A hydraulic cylinder on a demolition robot's arm needs a head that closes the barrel's open end, guides the rod and keeps oil in and dirt out.

Datum: the barrel's end face.
- Barrel: 75 mm bore, 86 mm outside. An M80×2 thread runs 15 mm in from the end; the smooth bore for a seal starts 21.3 mm in.
- Oil port: a 14 mm hole in the barrel's wall, centred 42 mm in. It must stay open when the piston is against the head.
- Rod: 40 mm, ground and chromed, with some side load.
- Pressure 18 MPa on the rod's side: 57 kN pushing the head out.
- It must come out for new seals on site, with a hand tool. Up to 12 mm may stand out of the barrel.
- Concrete dust and spray on the rod.
- 60 a year.

I turn the head from ductile iron, because the rod can then run directly in it and no separate guide bush is needed. The bore is 40.1 mm, plain for the first 27 mm, then grooved for a rod seal and, at the outer end, a wiper. The last 3 mm, outside the wiper, are bored out to 43 mm: at 40.1 mm, grit on the rod would get between rod and iron before the wiper could strip it off, and score the chrome. The wiper's 48 mm groove still has a 2.5 mm lip there.

The head reaches 40 mm into the barrel. Its nose would cover a third of the port, so the first 8 mm are relieved to 66.9 mm, and oil flows round it. Behind that, a 74.9 mm land holds an O-ring with a back-up ring. Their groove lies 21.5 to 27 mm in from the barrel's end, just inside the smooth bore.

The M80×2 thread has 9.5 mm of full length. It would shear at the crests of the barrel's thread, at 77.8 mm, where it fills three quarters of that length: 57 kN over π × 77.8 × 0.75 × 9.5 mm is about 33 MPa, which is little for ductile iron. A 90 mm rim, 10 mm thick, stops against the barrel. Two 6 mm holes in its face take a pin spanner. Thread and seal land are cut in one clamping from the nose, so they run true.

The model, in CadQuery:

```python
"""Medium gland; z = 0 is its nose, and the barrel's end face lies at z = 40."""

import cadquery as cq

LEAD_IN = 0.5
MEDIUM = (75, 86, 40, 80)
NOSE_L = 10
LAND_L = 15
GLAND_THREAD_L = 15
GLAND_RIM_L = 10
GLAND_IN = NOSE_L + LAND_L + GLAND_THREAD_L
SEAL_W = 6
SEAL_H = 4
WIPER_W = 4
MOUTH_GAP = 1.5  # round the rod outside the wiper, so that grit doesn't rub there
CORD = 3
RING_GROOVE_W = 5.5


def drilled(diameter, depth):
    """A blind hole down from z = 0, with the drill's point."""
    return (
        cq.Workplane("XZ")
        .polyline([(0, 0), (diameter / 2, 0), (diameter / 2, -depth), (0, -depth - 0.3 * diameter)])
        .close()
        .revolve(360, (0, 0), (0, 1))
    )


def groove(face, floor, start, width):
    return [(face, start), (floor, start), (floor, start + width), (face, start + width)]


ROD_SEAL_AT = 27
WIPER_AT = 43
O_RING_AT = NOSE_L + 3
family = MEDIUM

bore, outside, shaft, thread = (d / 2 for d in family)
r, hole, rim, top = bore - 0.05, shaft + 0.05, outside + 2, GLAND_IN + GLAND_RIM_L
mouth = shaft + MOUTH_GAP
turned = (
    cq.Workplane("XZ")
    .polyline([(hole + LEAD_IN, 0), (r - 4, 0), (r - 4, NOSE_L - 2), (r - 1, NOSE_L - 2), (r, NOSE_L),
               *groove(r, bore - 0.8 * CORD, O_RING_AT, RING_GROOVE_W), (r, NOSE_L + LAND_L), (thread - 1.5, NOSE_L + LAND_L),
               (thread, NOSE_L + LAND_L + 1.5), (thread, GLAND_IN - 4), (thread - 1.5, GLAND_IN - 4), (thread - 1.5, GLAND_IN),
               (rim, GLAND_IN), (rim, top - 1), (rim - 1, top), (mouth, top), (mouth, WIPER_AT + WIPER_W),
               *groove(hole, shaft + SEAL_H, WIPER_AT, WIPER_W)[2::-1], *groove(hole, shaft + SEAL_H, ROD_SEAL_AT, SEAL_W)[::-1],
               (hole, LEAD_IN)])
    .close()
    .revolve(360, (0, 0), (0, 1))
)
for x in (outside - 7, 7 - outside):
    turned = turned.cut(drilled(6, 6).translate((x, 0, top)))

result = turned
```
